Stones and mud must be kept off the ends of two hinge pins in the joint between a robot's front and rear bodies. Each pin turns in a bush, 32 mm outside, in a round ear of 52 mm diameter, its end 0.5 mm below the ear's outer face, and the ear has three M3 threads equally spaced on a 42 mm circle. The part carries no working load, but the lower one faces the ground about 80 mm up and takes knocks from rubble and rusty rails. The robot works in mines where there may be firedamp. Twenty a year.

With the pin's end below the ear's face, a flat disc is enough: it lies on the ear and the pin turns 0.5 mm behind it. No pocket or spigot is needed, so the disc is simply cut by laser.

The diameter is 52 mm, the same as the ear, so no rim sticks out for a stone to catch. Three 3.4 mm holes leave 3.3 mm of metal to the edge.

I choose 2 mm of stainless steel 304. It dents rather than cracks under a knock, and it does not rust onto the ear. Aluminium 5052 would do the same at 11 g instead of 33 g. But light alloy struck against rusty steel can throw sparks that ignite firedamp, and the lower cover is open to such knocks. The lower cover loses only 2 mm of ground clearance, plus the screw heads.

The sharp edges left by the laser are removed by tumbling.

CAD program (OpenSCAD, mm):

```openscad
// Pin cover.

$fn = 96;

COVER_D = 52;
COVER_T = 2;  // stainless steel 304, since light alloy sparks on rusty steel
COVER_PCD = 42;
M3_CLEARANCE = 3.4;

module pin_cover_flat() {
    difference() {
        circle(d = COVER_D, $fn = 180);
        for (a = [0, 120, 240])
            rotate(a)
                translate([COVER_PCD / 2, 0])
                    circle(d = M3_CLEARANCE);
    }
}

linear_extrude(COVER_T)
    pin_cover_flat();
```
